Job: the driven axle of the hoist trolley. It turns with its wheel, carries 8 kN and passes 84 N m from a gearmotor.

All positions run from the wheel's middle, positive toward the motor.
- Wheel: 80 wide, bore 36 with a 2 mm chamfer at each end, pressed and keyed (10 × 8 × 56).
- Two ball bearings, 30 × 62 × 16, with inner faces at −46 and +46.
- Gearmotor: hollow shaft of bore 25 from +86 to +186, key 8 × 7 × 40, held on by an end washer and an M10 bolt.

The wheel goes on from the motor's side and must stop at its place. Both bearings are pressed on afterwards. The load reverses with each turn, at about 40 rpm. 24 a year.

With bearing centres 108 apart, 8 kN on the wheel gives at most 4 × 54 = 216 N m. On the 36 seat that is 47 MPa of rotating bending, before the key seat's notch. I choose 42CrMo4, turned, with ground bearing seats.

The diameters step down from a 48 collar, 4 wide, which stops the wheel at −40. A 42 collar would give no real stop: its own 1 mm chamfer would end its flat at diameter 40, just where the wheel's face begins outside the bore's chamfer, so the two would meet on a line. At 48 the flat reaches 46; that gives a ring of contact 3 wide, and the collar stays 2 clear of the bearing.

The seat beyond it is 36.04 for the press fit. Short 35.9 shoulders locate the bearings at ±46, and their seats are 30.016. Bearings of this size ask for at least 35.6; a 35 shoulder with a 0.8 chamfer would be too low, with a flat only up to 33.4. The edges of these shoulders are drawn sharp and are broken by no more than 0.1, which leaves a flat up to 35.7; the wheel's bore still passes over them.

The motor's end is 24.96, so the hollow shaft slides on. It stops at +185, one millimetre short of the hollow shaft, so the washer clamps the gearmotor and not the axle. At the 25 key, 84 N m makes 6.7 kN, or 70 MPa on the key's flank.

The model, in CadQuery:

```python
"""Trolley drive axle."""

import cadquery as cq

# Wheel set
width, seat, shoulder, journal, ring, face, drive = 80, 36, 35.9, 30, 16, 62, 25
# Gearmotor
drive_start, drive_width, bolt = 86, 100, 10
KEYS = {25: (8, 7, 4), 36: (10, 8, 5)}  # DIN 6885: width, height, depth in the shaft
KEY_L = {25: 40, 36: 56}
PRESS, SEAT, SLIP = 0.04, 0.016, 0.04  # a shaft is so much over its hub, over its bearing or coupling, or under what slides on it
CORE = {10: 8.5}  # tap drills


def key_seat(d, middle):
    """A DIN 6885 A seat on the +x side of a shaft."""
    width, height, depth = KEYS[d]
    return (
        cq.Workplane("YZ", origin=(d / 2 - depth, 0, middle))
        .slot2D(KEY_L[d], width, 90)
        .extrude(height)
    )


inner = face - ring
neck = (2 * inner + width / 2) / 3
start = -face - 1
end = drive_start + drive_width - 1
edge = 1  # lead-in chamfer

r_journal = (journal + SEAT) / 2
r_shoulder = shoulder / 2
r_collar = (seat + 12) / 2
r_seat = (seat + PRESS) / 2
r_drive = (drive - SLIP) / 2

# The collar's flat reaches 3 past the chamfer of the wheel's bore; the bearings' shoulders are only deburred, by 0.1 at most
profile = [
    (0, start),
    (r_journal - edge, start),
    (r_journal, start + edge),
    (r_journal, -inner),
    (r_shoulder, -inner),
    (r_shoulder, -neck),
    (r_collar - edge, -neck),
    (r_collar, -neck + edge),
    (r_collar, -width / 2 - edge),
    (r_collar - edge, -width / 2),
    (r_seat, -width / 2),
    (r_seat, neck),
    (r_shoulder, neck),
    (r_shoulder, inner),
    (r_journal, inner),
    (r_journal, drive_start - edge),
    (r_journal - edge, drive_start),
    (r_drive, drive_start),
    (r_drive, end - edge),
    (r_drive - edge, end),
    (0, end),
]

result = (
    cq.Workplane("XZ")
    .polyline(profile)
    .close()
    .revolve(360, (0, 0), (0, 1))
    .cut(key_seat(drive, drive_start + drive_width / 2))
    .cut(key_seat(seat, 0))
    .faces(">Z")
    .workplane(origin=(0, 0, end))
    .cboreHole(CORE[bolt], bolt, 30, 30 + bolt / 2)
)
```
